We need the top half of a tape cartridge's case, one million a year, to survive a 1 m drop. Datum: reel axis at the seam; +x right, +y front, z up; mm.

- Outside: 102 × 105.4, top z 10.75. Drive's key: 5 deep, front left of a line from (−34.5,52.7) at 20° to y. Recesses for 6 × 2.4 stacking feet at x −25.3 and 23.1, both ends.
- Reel: Ø96.6, top z 7.05; may rise 1.1.
- Brake lock: cross socket 14.6 × 1.6, round ends, 7.4 deep, mouth z 5.75; rises 3, must not turn. Spring Ø20.4, 3.4 N in the drive.
- Leader pin: (42,46.8), Ø3 heads to z 9.5, leaves along +x; spring Ø0.6 wire, eye (24,47.5), knee (29.3,49.7).
- Door: x 47.7–49.1, to z 9.5, 21 long, slides 17 back from the front wall, pushed by the drive's finger on a front lip 1.5 long and 16 high, out to x 50.8; spring Ø3, x 45.8, seat y 23.
- Slider: 16.4 × 6 from (−49.1,−50.4), travel 4.2; window 7.2 × 9 from x −44.5.
- Memory board: 20 × 10 × 0.8, lower face centred on (39.1,−46.9,−4.2) and looking 45° down and to the rear.
- Label: 79 × 17, x 5.2.
- Lower shell: tongue 0.7 × 1; Ø4.6 sockets 1 deep at (±40,−38), (−31,46), (40.5,33.5); 2 × 8 screws from z −2.5.

PC takes the drop, and injection moulding suits the many ribs. The walls are 1.5 mm and the top 2 mm, but only 1.05 mm over the grooves for the door and the pin, so the front right corner is the one to drop first in the test.

The brake lock needs a guide that stops it turning but lets it rise. A cross hangs 7.2 mm from the ceiling. It enters the socket by 4.2 mm at rest and still clears its bottom by 0.2 mm at full lift. Its bars are 1.4 mm thick with round ends, for even play all round, and a chamfer finds the socket when the case is closed.

One ring centres the brake spring. A second, 0.6 mm high, stops the reel after 1.1 mm. Four posts enter the lower shell by 1 mm, with 1.75 mm pilots for the screws. The pin spring's peg is a plain Ø2, 1.9 mm tall from its bed, because neither the mould nor the spring's eye could pass the Ø3.2 head that holds the spring. That head, 0.5 mm thick, is formed once the spring is on, from the 1.3 mm of peg that stands above the wire.

The lowered corner keeps its wall as a step inside, which passes the reel by about 0.65 mm. Outside, a 0.25 mm deep field with raised ribs gives fingers a hold, and an arrowhead shows which end goes in. The gate's mark lies in a dimple.

CAD program (FreeCAD, mm):

```python
"""Upper shell."""

import FreeCAD as App
import Part
from FreeCAD import Vector
from math import asin, cos, hypot, radians, sin, sqrt, tan

WIDTH, LENGTH, HEIGHT = 102, 105.4, 21.5  # ECMA-319 case: slides into the drive's throat and the magazine's slot
WALL, FLOOR, RIB, CORNER_R, EDGE_R, ROOT_R = 1.5, 2, 1.2, 1.5, 0.6, 0.4
DRAFT, FINE_DRAFT, PLAY = 1, 0.6, 0.2
HALF, SIDE, END = HEIGHT / 2, WIDTH / 2, LENGTH / 2
DEEP = HALF - FLOOR  # seam to floor
LEAN = DEEP * tan(radians(DRAFT))
IN_SIDE, IN_END = SIDE - WALL - LEAN, END - WALL - LEAN  # inner faces, at the floor
KEY_X, KEY_ANGLE, KEY_DEPTH = -34.5, 20, 5  # lowered corner, the key against wrong insertion
STACK_X, STACK_W, STACK_L, STACK_DEPTH = (-25.3, 23.1), 6.8, 3.8, 0.65
LAP_T, LAP_H, LAP_PLAY, LOW_H = 0.7, 1, 0.1, 0.7  # the seam's tongue, and the low walls on the floor
RELIEF = 0.25  # depth of grip field, arrowhead and gate dimple
WAVE_TOP, WAVE_FOOT, WAVE_R = -26.4, -48, 46
GRIP_Y, GRIP_PITCH, GRIP_W, GRIP_COUNT, GRIP_MARGIN = -31, 2.2, 1.2, 10, 4.7
ARROW_Y, ARROW_W, ARROW_L, ARROW_R = 40.5, 15, 6, 25
GATE, GATE_D, DIMPLE_D = (-1.2, 1), 2, 3.6
LABEL_X = 5.2
LABEL_R = 1.2
RECESS_W, RECESS_H, RECESS = 79.2, 18.3, 0.4  # takes the format's 79 x 17 barcode label
RECESS_Y, IN_REAR = RECESS - END, IN_END - RECESS  # the rear wall is thicker by the recess
WINDOW_X, WINDOW_W, WINDOW_H, BEVEL = -44.5, 7.2, 9, 0.8
SCREWS = [(-40, -38), (40, -38), (-31, 46), (40.5, 33.5)]
PILOT_D = 1.75
POST_D = 4.4
SPIGOT = 1
FENCE_R, FENCE_T, FENCES = 49, 1.5, [(212, 235), (310, 328), (113, 138)]  # curved walls round the reel
SEAT_H = 0.3
HUB_R = 22
FLANGE_T = 1.2
LOWER_T = 1.4
FLANGE_GAP = 12.9
HUB_TOP = LOWER_T + FLANGE_GAP
LOCK_Z = 6
LOCK_T = 1.5
CROSS_L = 14.4
GUIDE_T = 1.4
GUIDE_H = 7.2
GUIDE_LEAD = 0.4
REEL_LIFT = 1.1
REEL_Z = SEAT_H - DEEP  # from the seam
BRAKE_SPRING = {"wire": 0.8, "outer": 20.4, "active_coils": 2.5, "free_length": 23,
                "fitted_length": DEEP - REEL_Z - LOCK_Z - LOCK_T}
PIN_L = 19
PIN_HEAD_D = 3
PIN_X = 42
PIN_Y = 46.8
GROOVE_Z, SEAT_R, SEAT_LEAD = PIN_L / 2 + PLAY, (PIN_HEAD_D + PLAY) / 2, 0.3
PEG = (24, 47.5)
PEG_D = 2
WIRE_D = 0.6
BED, BED_MARGIN, BED_END = 0.3, 2.1, 47  # each pin spring lies sunk in its floor, to bear on the middle of the pin's head
BED_Z = DEEP + BED  # from the seam
STAKE_D, STAKE_H = 3.2, 0.5  # the head, heat-staked over the eye once the spring is on
PEG_H = WIRE_D + STAKE_H * (STAKE_D / PEG_D)**2  # as moulded: plain, with the head's volume above the wire
KNEE_X, KNEE_Y = PEG[0] + 5.3, PEG[1] + 2.2  # where the arm bears on its rib
DOOR_X, DOOR_T, DOOR_L, DOOR_TRAVEL, LIP_L, PORT_H = 47.7, 1.4, 21, 17, 1.5, 16.6
SILL_LEAD = 0.5
PORT_Y = IN_END - LIP_L - DOOR_TRAVEL
ROD_X = 45.8
ROD_D = 1.6
LUG_Y = 49.5
SEAT_Y = 23
TROUGH_L = 9
DOOR_SPRING = {"wire": 0.25, "outer": 3, "active_coils": 27, "free_length": 33, "fitted_length": LUG_Y - SEAT_Y}
TROUGH_R = 1.1 * DOOR_SPRING["outer"] / 2
SLIDER_X, SLIDER_Y, SLIDER_W, SLIDER_T, SLIDER_TRAVEL = -49.1, PLAY - IN_REAR, 16.4, 2, 4.2
HOLLOW_DEEP = 4.8
NOSE_X = 13
NOSE_H = 0.45
SLIDER_DEEP = HOLLOW_DEEP + RIB
TAG_L, TAG_W, TAG_T, TAG_TILT, TAG_X, TAG_Y = 20, 10, 0.8, 45, 39.1, -46.9
TAG_PLANE = App.Placement(
    Vector(TAG_X, TAG_Y, -0.1 - (TAG_W / 2 + TAG_T) * sin(radians(TAG_TILT))),
    App.Rotation(Vector(1, 0, 0), -TAG_TILT),
)
TAG_RIBS, TAG_PLAY = (TAG_X - 7.5, TAG_X + 7.5), 0.3
UP = Vector(0, 0, 1)


def level(z, points, x=0, y=0):
    """The corners of a horizontal outline."""
    return [Vector(x + px, y + py, z) for px, py in points]


def area(z, x0, x1, y0, y1):
    """A rectangle by its edges, at a height."""
    return level(z, [(x0, y0), (x1, y0), (x1, y1), (x0, y1)])


def contour(*curves):
    """A wire from curves that follow each other."""
    return Part.Wire([curve.toShape() for curve in curves])


def frustum(foot, head):
    """A solid with flat sides between two outlines."""
    outlines = [foot, head] + [[foot[i - 1], foot[i], head[i], head[i - 1]] for i in range(len(foot))]
    faces = [Part.Face(Part.makePolygon(outline + outline[:1])) for outline in outlines]
    return Part.makeSolid(Part.makeShell(faces))


def prism(foot, height, taper=0):
    """An upright prism; with taper, it narrows, and its outline is convex and counter-clockwise."""
    if not taper:
        return Part.Face(Part.makePolygon(foot + foot[:1])).extrude(UP * height)
    inset = abs(height) * tan(radians(taper))
    head = []
    for i, corner in enumerate(foot):
        before = (corner - foot[i - 1]).normalize()
        after = (foot[(i + 1) % len(foot)] - corner).normalize()
        head.append(corner + (after - before) * (inset / before.cross(after).z) + UP * height)
    return frustum(foot, head)


def rounded(width, length, radius, z=0):
    """A rectangle with round corners."""
    x, y = width / 2 - radius, length / 2 - radius
    arcs = [
        Part.ArcOfCircle(Part.Circle(centre, UP, radius), radians(90 * i), radians(90 * i + 90))
        for i, centre in enumerate(level(z, [(x, y), (-x, y), (-x, -y), (x, -y)]))
    ]
    curves = []
    for arc, following in zip(arcs, arcs[1:] + arcs[:1]):
        curves += [arc, Part.LineSegment(arc.EndPoint, following.StartPoint)]
    return contour(*curves)


def rounded_block(width, length, radius, height, taper=0):
    """A block with round corners, from the seam."""
    foot = rounded(width, length, radius)
    if not taper:
        return Part.Face(foot).extrude(UP * height)
    inset = abs(height) * tan(radians(taper))
    head = rounded(width - 2 * inset, length - 2 * inset, radius - inset, height)
    return Part.makeLoft([foot, head], True, True)


def lowest_edges(shape):
    """The edges round the bottom face."""
    return [e for e in shape.Edges if e.BoundBox.ZMax < shape.BoundBox.ZMin + 0.01]


def sector(z, r0, r1, start, end, inset=0):
    """A part of a ring, between two angles, with all its sides moved in by the inset."""
    r0, r1 = r0 + inset, r1 - inset

    def at(r, angle, side=0):
        turn = radians(angle) + side * asin(inset / r)
        return Vector(r * cos(turn), r * sin(turn), z)

    middle = (start + end) / 2
    return contour(
        Part.LineSegment(at(r0, start, 1), at(r1, start, 1)),
        Part.Arc(at(r1, start, 1), at(r1, middle), at(r1, end, -1)),
        Part.LineSegment(at(r1, end, -1), at(r0, end, -1)),
        Part.Arc(at(r0, end, -1), at(r0, middle), at(r0, start, 1)),
    )


def fence(start, end):
    """A curved wall round the reel, narrowing from the floor up."""
    height = DEEP - PLAY
    foot = sector(-DEEP, FENCE_R, FENCE_R + FENCE_T, start, end)
    head = sector(-PLAY, FENCE_R, FENCE_R + FENCE_T, start, end, height * tan(radians(FINE_DRAFT)))
    return Part.makeLoft([foot, head], True, True)


def slot(z, length, width):
    """A bar's outline with round ends."""
    x, y = (length - width) / 2, width / 2
    return contour(
        Part.LineSegment(Vector(-x, -y, z), Vector(x, -y, z)),
        Part.Arc(Vector(x, -y, z), Vector(x + y, 0, z), Vector(x, y, z)),
        Part.LineSegment(Vector(x, y, z), Vector(-x, y, z)),
        Part.Arc(Vector(-x, y, z), Vector(-x - y, 0, z), Vector(-x, -y, z)),
    )


def guide():
    """The lock's cross guide, with a lead-in at its end."""
    narrowing = 2 * GUIDE_H * tan(radians(FINE_DRAFT))
    bar = Part.makeLoft([
        slot(DEEP - GUIDE_H, CROSS_L - narrowing, GUIDE_T - narrowing),
        slot(DEEP, CROSS_L, GUIDE_T),
    ], True, True)
    bar = bar.makeChamfer(GUIDE_LEAD, lowest_edges(bar))
    return bar.fuse(bar.rotated(Vector(0, 0, 0), UP, 90))


def room(height, taper=0, grow=0):
    """The inside of the case, from the seam."""
    return rounded_block(
        WIDTH - 2 * (WALL - grow), LENGTH - RECESS - 2 * (WALL - grow), 0.7 + grow, height, taper
    ).translated(Vector(0, RECESS / 2, 0))


def case_half():
    """The outside of either shell, from the seam down."""
    case = rounded_block(WIDTH, LENGTH, CORNER_R, -HALF, DRAFT)
    return case.makeFillet(EDGE_R, lowest_edges(case))


def rear_openings():
    """Label recess and slider window, both across the seam."""
    recess = (
        rounded_block(RECESS_W, RECESS_H, LABEL_R + 0.4, HALF)
        .rotated(Vector(0, 0, 0), Vector(1, 0, 0), 90)
        .translated(Vector(LABEL_X, RECESS_Y, 0))
    )
    window = Part.makeBox(WINDOW_W, END - IN_REAR, WINDOW_H, Vector(WINDOW_X, -END, -WINDOW_H / 2))
    # the bevel lets a nail in beside the thumb rib
    right, top, reach = WINDOW_X + WINDOW_W, WINDOW_H / 2, BEVEL + 1
    bevel = Part.makeWedge(
        WINDOW_X - reach, -END - 1, -top - reach, -top, WINDOW_X,
        right + reach, BEVEL - END, top + reach, top, right,
    )
    return [recess, window, bevel]


def compartment():
    """The walls of the slider's compartment, narrowing from the floor up."""
    left, right, back = WALL / 2 - SIDE, SLIDER_X + SLIDER_W + SLIDER_TRAVEL, SLIDER_Y + SLIDER_DEEP + PLAY
    height = DEEP - PLAY
    inset = height * tan(radians(FINE_DRAFT))
    foot = level(-DEEP, [
        (right, back), (right, -IN_END), (right + RIB, -IN_END), (right + RIB, back + RIB),
        (left, back + RIB), (left, back), (right, back),
    ])
    head = level(-PLAY, [
        (right + inset, back), (right + inset, inset - IN_END), (right + RIB - inset, inset - IN_END),
        (right + RIB - inset, back + RIB - inset), (left + inset, back + RIB - inset),
        (left + inset, back + inset), (right, back + inset),
    ])
    # the draft rounds the inner corner
    cone = Part.makeCone(0, inset, height, foot[0], UP, 90)
    bend = next(f for f in cone.Faces if isinstance(f.Surface, Part.Cone))
    arc = Part.ArcOfCircle(Part.Circle(Vector(right, back, -PLAY), UP, inset), 0, radians(90))
    faces = [
        Part.Face(Part.makePolygon(foot)),
        Part.Face(Part.Wire(Part.makePolygon(head).Edges + [arc.toShape()])),
        bend,
    ]
    for i in range(len(foot) - 1):
        faces.append(Part.Face(Part.makePolygon([foot[i], foot[i + 1], head[i + 1], head[i], foot[i]])))
    return Part.makeSolid(Part.makeShell(faces))


def shell():
    """What both shells share, lying as the lower one."""
    inside = room(-DEEP, DRAFT)
    part = case_half().cut(inside.makeFillet(ROOT_R, lowest_edges(inside)))

    # curved walls round the reel, and the slider's compartment
    part = part.fuse(compartment())
    for start, end in FENCES:
        part = part.fuse(fence(start, end))
    part = part.cut(rear_openings())

    # tape port, open to the front for the drive's door finger
    part = part.cut(
        prism(area(0, DOOR_X + DOOR_T - 0.4, SIDE + 1, PORT_Y, END + 1), -PORT_H / 2, FINE_DRAFT)
    ).removeSplitter()

    # door spring's seat and trough, whose lip keeps the coils out of the door's track
    part = part.multiFuse([
        prism(area(-DEEP, ROD_X - TROUGH_R, DOOR_X - PLAY, SEAT_Y - 1.4, SEAT_Y), DEEP, FINE_DRAFT),
        prism(
            area(-DEEP, ROD_X - TROUGH_R - 1.4, ROD_X - TROUGH_R, SEAT_Y + RIB, SEAT_Y + TROUGH_L - 3),
            DEEP, FINE_DRAFT,
        ),
        prism(
            area(-DEEP, ROD_X + PLAY, DOOR_X - PLAY, SEAT_Y - 1, SEAT_Y + TROUGH_L),
            DEEP - ROD_D / 2 - PLAY, FINE_DRAFT,
        ),
    ])
    part = part.cut(Part.makeCylinder(TROUGH_R, TROUGH_L, Vector(ROD_X, SEAT_Y, 0), Vector(0, 1, 0)))
    part = part.cut(Part.makeBox(
        ROD_D + 2 * PLAY + 2, 2.2, ROD_D + 2 * PLAY,
        Vector(ROD_X - ROD_D / 2 - PLAY, SEAT_Y - 2.1, -ROD_D / 2 - PLAY),
    )).removeSplitter()

    # the pin spring's bed, round at the root of the front wall
    bed = prism(area(-BED_Z, PEG[0] - BED_MARGIN, BED_END, PEG[1] - BED_MARGIN, IN_END), BED + ROOT_R)
    root = [e for e in lowest_edges(bed) if e.CenterOfMass.y > IN_END - 0.01]
    part = part.cut(bed.makeFillet(ROOT_R, root))

    # low walls along the door and round the pin's head, with a lead-in; without the pin, the spring's arm rests
    # on their front, clear of the head's flat end, so that the head's chamfer pushes it aside as the case is closed
    part = part.multiFuse([
        prism(area(-BED_Z, DOOR_X - PLAY - RIB, DOOR_X - PLAY, SEAT_Y - 1, PIN_Y - 2), BED + LOW_H),
        prism(area(-BED_Z, PIN_X - 2.8, DOOR_X - PLAY, PIN_Y - 2.8, PIN_Y - 1), BED + LOW_H),
        prism(
            level(-BED_Z, [(-2.8, -1), (-0.3, -1), (-0.3, 1.9), (-0.9, 2.4), (-2.8, 2.4)], PIN_X, PIN_Y),
            BED + LOW_H,
        ),
    ]).removeSplitter()
    part = part.cut(Part.makeCone(
        SEAT_R, SEAT_R + SEAT_LEAD, SEAT_LEAD, Vector(PIN_X, PIN_Y, LOW_H - SEAT_LEAD - DEEP)
    ))

    # the pin spring's peg, and the rib that backs its arm
    part = part.multiFuse([
        prism(
            area(-BED_Z, KNEE_X - RIB, KNEE_X, KNEE_Y + WIRE_D / 2, IN_END + WALL / 2), WIRE_D + STAKE_H
        ),
        Part.makeCylinder(PEG_D / 2, PEG_H, Vector(*PEG, -BED_Z)),
    ]).removeSplitter()

    # door groove, and the pin's groove with its funnel, chamfered where the closing door meets it
    part = part.cut(
        prism(area(-GROOVE_Z, DOOR_X - PLAY, IN_SIDE, IN_END - DOOR_L - DOOR_TRAVEL - 1, IN_END), 2)
    )
    part = part.cut(Part.makeCylinder(SEAT_R, 2, Vector(PIN_X, PIN_Y, -GROOVE_Z)))
    part = part.cut(prism(
        level(
            -GROOVE_Z,
            [(0, -SEAT_R), (4, -SEAT_R), (10, -SEAT_R - 1), (10, SEAT_R + 1), (4, SEAT_R), (0, SEAT_R)],
            PIN_X, PIN_Y,
        ),
        2,
    ))
    part = part.cut(prism(
        level(
            -GROOVE_Z,
            [(SILL_LEAD, 0), (0, SILL_LEAD), (-SILL_LEAD, 0), (0, -SILL_LEAD)],
            IN_SIDE, PIN_Y + SEAT_R + (IN_SIDE - PIN_X - 4) / 6,
        ),
        2,
    ))

    # detent notches for the slider's two positions
    r = NOSE_H + 0.1
    for x in (SLIDER_X + NOSE_X, SLIDER_X + NOSE_X + SLIDER_TRAVEL):
        notch = Part.makePolygon([
            Vector(x + dx, -IN_REAR, dz - DEEP) for dx, dz in [(r, 0), (0, r), (-r, 0), (0, -r), (r, 0)]
        ])
        part = part.cut(Part.Face(notch).extrude(Vector(0, SLIDER_T + 4 * PLAY, 0)))
    return part.removeSplitter()


def key_corner(wall=0):
    """What the lowered corner takes off the upper shell; with wall, the step that it leaves inside."""
    edge, slope = -wall / 2 if wall else 2, tan(radians(KEY_ANGLE))
    x, left, front = KEY_X + wall / cos(radians(KEY_ANGLE)) + edge * slope, -SIDE - edge, END + edge
    return prism(
        level(DEEP if wall else HALF, [(x, front), (left, front), (left, front - (x - left) / slope)]),
        -KEY_DEPTH, DRAFT,
    )


def grip_field():
    """The bell-shaped field at the rear of the top."""
    reach = (SIDE**2 + (WAVE_TOP - WAVE_FOOT)**2) / (2 * (WAVE_TOP - WAVE_FOOT))  # sum of both radii
    x, y = SIDE * WAVE_R / reach, WAVE_TOP + (WAVE_FOOT - WAVE_TOP) * WAVE_R / reach
    foot_r, turn = reach - WAVE_R, asin(x / WAVE_R) / 2
    mid_x, mid_y = SIDE - foot_r * sin(turn), WAVE_FOOT + foot_r * (1 - cos(turn))  # halfway along the foot's arc
    a, top, b, mid_b, foot_b, rear_b, rear_a, foot_a, mid_a = level(HALF, [
        (-x, y), (0, WAVE_TOP), (x, y), (mid_x, mid_y), (SIDE, WAVE_FOOT),
        (SIDE, -END - 1), (-SIDE, -END - 1), (-SIDE, WAVE_FOOT), (-mid_x, mid_y),
    ])
    outline = contour(
        Part.Arc(a, top, b),
        Part.Arc(b, mid_b, foot_b),
        Part.LineSegment(foot_b, rear_b),
        Part.LineSegment(rear_b, rear_a),
        Part.LineSegment(rear_a, foot_a),
        Part.Arc(foot_a, mid_a, a),
    )
    return Part.Face(outline).extrude(Vector(0, 0, -RELIEF))


def arrowhead():
    """The arrowhead at the front of the top, with bulging flanks."""
    chord = hypot(ARROW_W / 2, ARROW_L)
    bulge = ARROW_R - sqrt(ARROW_R**2 - (chord / 2)**2)
    mid_x = ARROW_W / 4 + bulge * ARROW_L / chord
    mid_y = ARROW_Y + ARROW_L / 2 + bulge * ARROW_W / 2 / chord
    left, mid_left, tip, mid_right, right = level(HALF, [
        (-ARROW_W / 2, ARROW_Y), (-mid_x, mid_y), (0, ARROW_Y + ARROW_L), (mid_x, mid_y), (ARROW_W / 2, ARROW_Y),
    ])
    outline = contour(
        Part.Arc(left, mid_left, tip), Part.Arc(tip, mid_right, right), Part.LineSegment(right, left)
    )
    return Part.Face(outline).extrude(Vector(0, 0, -RELIEF))


def ring(x, y, z, outer, inner, height):
    """An upright ring, by its radii."""
    foot = Vector(x, y, z)
    return Part.makeCylinder(outer, height, foot).cut(Part.makeCylinder(inner, height, foot))


# their sloping ends hold the tag in its cradles
tag_room = Part.makeBox(TAG_L, 2 * TAG_W, TAG_W, Vector(-TAG_L / 2, -TAG_W, TAG_T + TAG_PLAY - TAG_W))
tag_room.Placement = TAG_PLANE
tag_ribs = [
    prism(
        area(DEEP, x - WALL / 2, x + WALL / 2, -IN_END - WALL / 2, TAG_Y + 2.5), -DEEP - 4, FINE_DRAFT
    ).cut(tag_room)
    for x in TAG_RIBS
]

part = shell().mirror(Vector(0, 0, 0), UP).fuse(key_corner(WALL)).cut(key_corner()).removeSplitter()
ledge = next(
    f for f in part.Faces
    if f.BoundBox.ZMin > HALF - KEY_DEPTH - 0.1 and f.BoundBox.ZMax < HALF - KEY_DEPTH + 0.1
    and f.CenterOfMass.x < KEY_X and f.CenterOfMass.y > 0
)
part = part.makeFillet(EDGE_R, sorted(ledge.Edges, key=lambda e: e.Length)[:-1])

# grip field, arrowhead and gate dimple
part = part.cut(grip_field()).cut(arrowhead())
part = part.cut(ring(*GATE, HALF - RELIEF, DIMPLE_D / 2, GATE_D / 2, RELIEF))

# grip ribs, standing in the field
grip_ribs = Part.makeCompound([
    Part.makeBox(
        WIDTH - 4 * WALL, GRIP_W, RELIEF,
        Vector(2 * WALL - SIDE, GRIP_Y - i * GRIP_PITCH - GRIP_W / 2, HALF - RELIEF),
    )
    for i in range(GRIP_COUNT)
])
part = part.fuse(grip_ribs.common(grip_field().translated(Vector(0, -GRIP_MARGIN, 0))))

# stacking recesses
part = part.cut([
    Part.makeBox(STACK_W, 2 * STACK_L, STACK_DEPTH, Vector(x - STACK_W / 2, y - STACK_L, HALF - STACK_DEPTH))
    for x in STACK_X for y in (-END, END)
]).removeSplitter()

# screw posts
post_h = DEEP + SPIGOT
post_lean = post_h * tan(radians(FINE_DRAFT))
part = part.multiFuse([
    Part.makeCone(POST_D / 2 + 0.1 - post_lean, POST_D / 2 + 0.1, post_h, Vector(x, y, -SPIGOT))
    for x, y in SCREWS
])
part = part.cut([
    Part.makeCone(PILOT_D / 2, PILOT_D / 2 - post_lean, post_h, Vector(x, y, -SPIGOT))
    for x, y in SCREWS
]).removeSplitter()

# the lock's guide, the spring's seat and the reel's stop ring
part = part.fuse(guide())
for r, height in (
    (BRAKE_SPRING["outer"] / 2 + PLAY, RIB),
    (HUB_R - RIB, DEEP - REEL_Z - HUB_TOP - FLANGE_T - REEL_LIFT),
):
    part = part.fuse(ring(0, 0, DEEP - height, r + RIB, r, height))
part = part.multiFuse(tag_ribs).removeSplitter()

# rebate for the lower shell's tongue
part = part.cut(
    room(LAP_H + LAP_PLAY, grow=LAP_T + LAP_PLAY).cut(room(LAP_H + LAP_PLAY, grow=-LAP_PLAY))
)

result = part.removeSplitter()
Part.show(result)
```
